A laboratory dry bath has a touch screen on its curved plastic nose. This piece frames the screen, covers its edges and leads spills onto the nose; 2,000 are needed a year.

Measure from the centre of the glass's front face, which leans 24° toward the user. The glass is 105.5 × 67 × 5 mm with a picture of 93 × 51 mm. Behind it lies a board, 120 × 74 mm, with four 3.2 mm holes at 113 × 66 mm. A foam seal 3 mm thick goes in front of the glass and wants squeezing by a third. The housing offers four holes at 140 × 56 mm, in a seat parallel to the glass and 13 mm below its face. The nose is 207 mm wide here and follows a side-view arc through (−60.4, −28.4), (7.6, −2.4) and (56.6, 9.6) mm, rearward and up. It ends 54 mm ahead of the glass's centre, with corners of 29 mm radius. Round the seat it carries a curb 3 mm high, 158 × 80 mm seen from above and centred 2.6 mm behind the glass's centre, which the piece has to clear. Fingers press with 2 N.

The piece has to hold the screen, seal it and follow a curved nose, with no screw in sight. I mould it in PC-ABS V0 with a 2.5 mm skin and draw it square to the screen, so that window and bosses come straight out of the tool.

The window is 96 × 54 mm, which leaves 1.5 mm round the picture. Its edge is only 0.8 mm high and then opens out at 50°, so a fingertip reaches the corners. The inner face stands 2 mm off the glass and squeezes the foam from 3 to 2.

Four bosses at 113 × 66 mm end 5 mm below the glass's face, where the board rests on them. Four longer ones at 140 × 56 mm reach down to the housing's seat. All have 2.4 mm cored holes for 2.9 mm tapping screws from behind. The outer rim follows the nose's arc and stands about 2 mm proud of it.

The part in CadQuery (millimetres):

```python
"""Fascia, drawn where it sits in the bath: the origin is on the bench under the bath's middle, y runs rearward and z up.

The centre of the glass's front face lies at (0, -134.6, 95.9).
"""

from math import radians, tan
import cadquery as cq

WIDTH = 210
LENGTH = 380
FRONT_R = 30
DRAFT = 1
RIB_DRAFT = 0.5
RIM_Z = 6
NOSE = (-195, 67.5), (-127, 93.5), (-78, 105.5)  # side view: y, z
SKIN = 2.5
CROWN = (-180, 80.5), (-135, 102.5), (-95, 117)  # side view of the raised panel
CROWN_X, CROWN_R, FASCIA_EDGE = 82, 14, 2
SCREEN_TILT = 24
SCREEN = cq.Plane(cq.Location((0, -134.6, 95.9), (SCREEN_TILT, 0, 0)))  # the glass
WINDOW = (96, 54)
GLASS = (105.5, 67, 5)
SCREEN_PITCH, FASCIA_PITCH, RECESS, FOAM_GAP = (113, 66), (140, 56), 13, 2


def grid(shape, pitch, z):
    """Four copies of a shape, at a height over the glass."""
    return (
        cq.Workplane(SCREEN)
        .workplane(offset=z)
        .rarray(*pitch, 2, 2)
        .eachpoint(lambda loc: shape.moved(loc), True)
    )


def grown(size, by):
    return size[0] + 2 * by, size[1] + 2 * by


def slab(size, z0, z1, draft):
    """A box over the glass that has its size at z0 and widens toward z1."""
    return (
        cq.Workplane(SCREEN)
        .workplane(offset=z0)
        .rect(*size)
        .workplane(offset=z1 - z0)
        .rect(*grown(size, (z1 - z0) * tan(radians(draft))))
        .loft(combine=True)
    )


def boss(d, height):
    """A post that hangs from above: its free end is at z = 0."""
    return cq.Solid.makeCone(d / 2, d / 2 + height * tan(radians(DRAFT)), height)


def pilot(d, depth):
    """A cored hole with its mouth at z = 0."""
    return cq.Solid.makeCone(d / 2, d / 2 - depth * tan(radians(RIB_DRAFT)), depth)


def outline(half, front, rear, front_r, rear_r):
    return (
        cq.Workplane("XY")
        .moveTo(front_r - half, front)
        .lineTo(half - front_r, front)
        .tangentArcPoint((half, front + front_r), relative=False)
        .lineTo(half, rear - rear_r)
        .tangentArcPoint((half - rear_r, rear), relative=False)
        .lineTo(rear_r - half, rear)
        .tangentArcPoint((-half, rear - rear_r), relative=False)
        .lineTo(-half, front + front_r)
        .tangentArcPoint((front_r - half, front), relative=False)
        .wire()
        .val()
    )


def side_arc(points):
    """Centre (y, z) and radius of a side-view arc."""
    arc = cq.Edge.makeThreePointArc(*[cq.Vector(y, z, 0) for y, z in points])
    return arc.arcCenter().x, arc.arcCenter().y, arc.radius()


def arc_z(points, y):
    yc, zc, r = side_arc(points)
    return zc + (r ** 2 - (y - yc) ** 2) ** 0.5


def under_arc(points, drop=0):
    """All that lies below a side-view arc."""
    yc, zc, r = side_arc(points)
    return cq.Workplane("YZ", origin=(-WIDTH, yc, zc)).circle(r - drop).extrude(2 * WIDTH)


def lifted(plan, height):
    """A plan outline raised to the height that is given for each y."""
    return cq.Wire.assembleEdges([
        cq.Edge.makeSpline([cq.Vector(p.x, p.y, height(p.y)) for p in e.positions([k / 8 for k in range(9)])])
        for e in plan
    ])


def draped(plan, arc, rise):
    """A plan outline laid on a side-view arc."""
    return lifted(plan, lambda y: arc_z(arc, y) + rise)


def fascia_form(inset=0):
    """The fascia as a solid that runs on below the nose: a rim, a bevel all round and the crowned panel."""
    lean = (arc_z(NOSE, SCREEN.origin.y) - RIM_Z) * tan(radians(DRAFT))
    base, foot = (
        outline(
            WIDTH / 2 - lean - 0.3 - inset,
            lean - LENGTH / 2 + inset,
            NOSE[2][0] + back - inset,
            FRONT_R - lean - inset,
            4 - inset,
        )
        for back in (28, -1.5)
    )
    top = outline(
        CROWN_X - 1 - inset / 3,
        CROWN[0][0] + 0.5 + inset / 3,
        CROWN[2][0] - 1 - inset / 3,
        CROWN_R,
        4,
    )
    rim, crest = draped(foot, NOSE, FASCIA_EDGE - inset * 0.6), draped(top, CROWN, 0.6 - inset)
    form = cq.Solid.makeLoft([lifted(base, lambda y: 50), rim, crest, lifted(top, lambda y: 130)], True)
    return cq.Workplane(obj=form).intersect(under_arc(CROWN, inset))


inside = (
    slab(grown(WINDOW, 4), FOAM_GAP, 8, 30)
    .union(grid(boss(6, 22), FASCIA_PITCH, -RECESS))
    .cut(grid(pilot(2.4, 22), FASCIA_PITCH, -RECESS))
    .union(grid(boss(5.5, 12), SCREEN_PITCH, -GLASS[2]))
    .intersect(under_arc(CROWN, SKIN / 2))
)

fascia = (
    fascia_form()
    .cut(fascia_form(SKIN))
    .cut(under_arc(NOSE))
    .union(inside)
    .cut(slab(WINDOW, FOAM_GAP + 0.8, 10, 50))
    .cut(cq.Workplane(SCREEN).box(*WINDOW, 10))
    .cut(grid(pilot(2.4, 7.2), SCREEN_PITCH, -GLASS[2]))
)

result = fascia
```
